We measure how a wearer's wrist moves with a light linkage on a glove. This part joins a bronze wishbone over the wrist to a bearing that slides along a rod beside the forearm. It only follows the hand and carries no working load.

Datum: wrist centre, x to the fingers, y to the thumb, z up.

- The wishbone's two tips lie at (-24, ±20, 41.3). They are 1 mm thick and 6.6 wide, and slope 24° down outwards. An M2 screw goes 3.5 mm deep below each.
- The bearing's outer ring is 10 across and 4.5 wide, centred at (-41, -43, -2). Its axis lies along x with the front tipped up 12°.
- At rest, stay outside an oval 71 wide and 60 high round the cuff, centred at z -4. Sheath guides reach up to z 28 at y -22 to -10.

Twenty a year, worn indoors.

The part has to reach from above the wrist round the side of the cuff, and it has no flat side to lie on in a printer. I sinter it in PA12 and ream only the bearing's seat.

Straight tapered struts run from the two tips to a common root at x -44 to -38.5. From there a curved leg, 5.5 wide and 4.5 thick, bows outside the cuff down to the bearing. With no working load, that section only has to keep its shape in handling.

Under each tip stands a post 7.5 across and 6 long, square to the sloping tip, with a 3 mm hole for a threaded insert. Room 8.1 across is cut above each post, square to the tip, to let the wishbone in. It stops at the plane of the wishbone's underside, so that each tip sits on the whole 7.5 mm post. A slanting cut for the wishbone's arm would also take nearly half of each post's top, up to 2 mm deep, and bare the front of the insert 1.3 mm down.

The bearing's boss is 13.4 across, so about 1.7 mm of wall surrounds the 10.05 seat. A 0.8 mm lip behind stops the ring, which is then bonded.

The model, in CadQuery:

```python
"""Wrist yoke. Two arms from the wishbone's tips, and a leg round the far side of the cuff (-y) to the seat of the spherical bearing."""

import math
import cadquery as cq

INSERT_D = 3
KNOB_SHANK = 4.5
BONE_T = 1
BONE_REACH = 24
BONE_SPAN = 21
BONE_FLAT, BONE_R, BONE_ANGLE = 6, 22, 24  # each arm curves down, this far from the middle
BONE_Z = 44
BONE_GAP = 0.5
POST_D, POST_L = 7.5, 6
SLIDE_AT = (-41, -43, -2)
BALL_RING_D = 10
BALL_RING_SEAT = 10.05
BALL_RING_W = 4.5
YOKE_BOSS_D = 13.4
BALL_RING_TILT = 12  # the middle of the yoke's pitch, which leaves the bearing 20 degrees to each side
YOKE_NEAR_ARM = [((-44, -38.5), (-1, 2), (34, 39)), ((-50, -41), (6, 14), (33, 38)), ((-42, -30), (15, 22), (33, 37))]
YOKE_FAR_ARM = [((-44, -38.5), (-12.5, -11), (35, 41)), ((-33, -27), (-21, -16), (35, 42))]
YOKE_LEG, YOKE_LEG_T = [(-12, 38), (-33, 25), (-43, 3)], 4.5  # y, z of its bow round the cuff, down to the bearing
POST_ROOT, POST_CHEEK = ((-2.5, 2.5), (-2, 2), (-5, -1)), ((-3.5, 6.8), (3.8, 6), (-4, 5))  # from a wishbone's tip


def pos(x, y, z):
    return cq.Location((x, y, z))


def turned(axis, angle):
    return cq.Location((0, 0, 0), axis, angle)


def position(place):
    return cq.Vector(*place.toTuple()[0])


def rod(start, end, d):
    way = end - start
    return cq.Solid.makeCylinder(d / 2, way.Length, start, way)


def corners(x, y, z, at=cq.Location()):
    return [position(at * pos(a, b, c)) for a in x for b in y for c in z]


def outline(points, normal):
    """The convex polygon round points in one plane, counterclockwise about its normal."""
    start = max(points, key=lambda p: (p - points[0]).Length)
    ring = [start]
    while True:
        here, best = ring[-1], None
        for p in points:
            if p is here:
                continue
            if best is None:
                best = p
                continue
            turn = (best - here).cross(p - here).dot(normal)
            if turn < -1e-6 or (turn < 1e-6 and (p - here).Length > (best - here).Length):
                best = p
        if best is start:
            return ring
        ring.append(best)


def hull(points):
    """The convex solid round the points: a face in each plane that has all of them on one side."""
    sides = {}
    count = len(points)
    for i in range(count):
        for j in range(i + 1, count):
            for k in range(j + 1, count):
                normal = (points[j] - points[i]).cross(points[k] - points[i])
                if normal.Length < 1e-6:
                    continue
                normal = normal.normalized()
                heights = [(p - points[i]).dot(normal) for p in points]
                if min(heights) > -1e-6:
                    normal = normal * -1
                elif max(heights) > 1e-6:
                    continue
                sides[tuple(n for n, h in enumerate(heights) if abs(h) < 1e-6)] = normal
    faces = [
        cq.Face.makeFromWires(cq.Wire.makePolygon(outline([points[n] for n in side], normal), close=True))
        for side, normal in sides.items()
    ]
    return cq.Solid.makeSolid(cq.Shell.makeShell(faces))


def strut(*ends):
    """A straight member that wraps two boxes, each (x, y, z) or (x, y, z, place)."""
    return hull([corner for end in ends for corner in corners(*end)])


BONE_BEND = math.radians(BONE_ANGLE) * (BONE_R + BONE_T / 2)
REAR_BONE = pos(0, 0, BONE_Z + BONE_T + BONE_GAP) * turned((0, 0, 1), 180)


def bone_fold(v, side=1):
    """Where the wishbone's flat lies at v from its middle line, once it is curved."""
    turn = BONE_ANGLE * min((v - BONE_FLAT) / BONE_BEND, 1)
    return (
        pos(0, side * BONE_FLAT, -BONE_R)
        * turned((1, 0, 0), -side * turn)
        * pos(0, -side * min(v, BONE_FLAT + BONE_BEND), BONE_R)
    )


def bone_tip(side):
    return bone_fold(BONE_SPAN, side) * pos(BONE_REACH, side * BONE_SPAN, 0)


BALL_RING = pos(*SLIDE_AT) * turned((0, 1, 0), 90 - BALL_RING_TILT)


def post(body, at):
    """The boss under a wishbone's tip, with the room above it and the hole for its insert."""
    point = lambda z: position(at * pos(0, 0, z))
    return (
        body.union(rod(point(0), point(-POST_L), POST_D))
        .cut(rod(point(0), point(20), POST_D + 0.6))  # down to the wishbone's underside, and no further
        .cut(rod(point(0), point(-KNOB_SHANK), INSERT_D))
    )


def leg_side(d):
    """The three points of the leg's bow, moved out by d from its centre."""
    bow = [cq.Vector(y, z, 0) for y, z in YOKE_LEG]
    centre = cq.Edge.makeThreePointArc(*bow).arcCenter()
    return [(p + (p - centre).normalized() * d).toTuple()[:2] for p in bow]


near, far = REAR_BONE * bone_tip(-1), REAR_BONE * bone_tip(1)
along = lambda z: position(BALL_RING * pos(0, 0, z))
leg_x = YOKE_FAR_ARM[0][0]
outer, inner = leg_side(YOKE_LEG_T / 2), leg_side(-YOKE_LEG_T / 2)

yoke = (
    cq.Workplane("YZ")
    .workplane(offset=leg_x[0])
    .moveTo(*outer[0])
    .threePointArc(outer[1], outer[2])
    .tangentArcPoint(inner[2], relative=False)
    .threePointArc(inner[1], inner[0])
    .tangentArcPoint(outer[0], relative=False)
    .close()
    .extrude(leg_x[1] - leg_x[0])
    .union(rod(along(-BALL_RING_W / 2 - 0.8), along(BALL_RING_W / 2), YOKE_BOSS_D))
    .union(strut(YOKE_FAR_ARM[0], YOKE_NEAR_ARM[0]))
    .union(strut(*YOKE_NEAR_ARM[:2]))
    .union(strut(*YOKE_NEAR_ARM[1:]))
    .union(strut(YOKE_NEAR_ARM[2], (*POST_ROOT, near)))
    .union(strut(*YOKE_FAR_ARM))
    .union(strut(YOKE_FAR_ARM[1], (*POST_ROOT, far)))
    .union(strut((*POST_CHEEK, far), (*POST_ROOT, far)))
)
for at in (near, far):
    yoke = post(yoke, at)
yoke = yoke.cut(rod(along(-BALL_RING_W / 2), along(BALL_RING_D), BALL_RING_SEAT))
yoke = yoke.cut(rod(along(-BALL_RING_D), along(0), BALL_RING_D - 1.2))

result = yoke
```
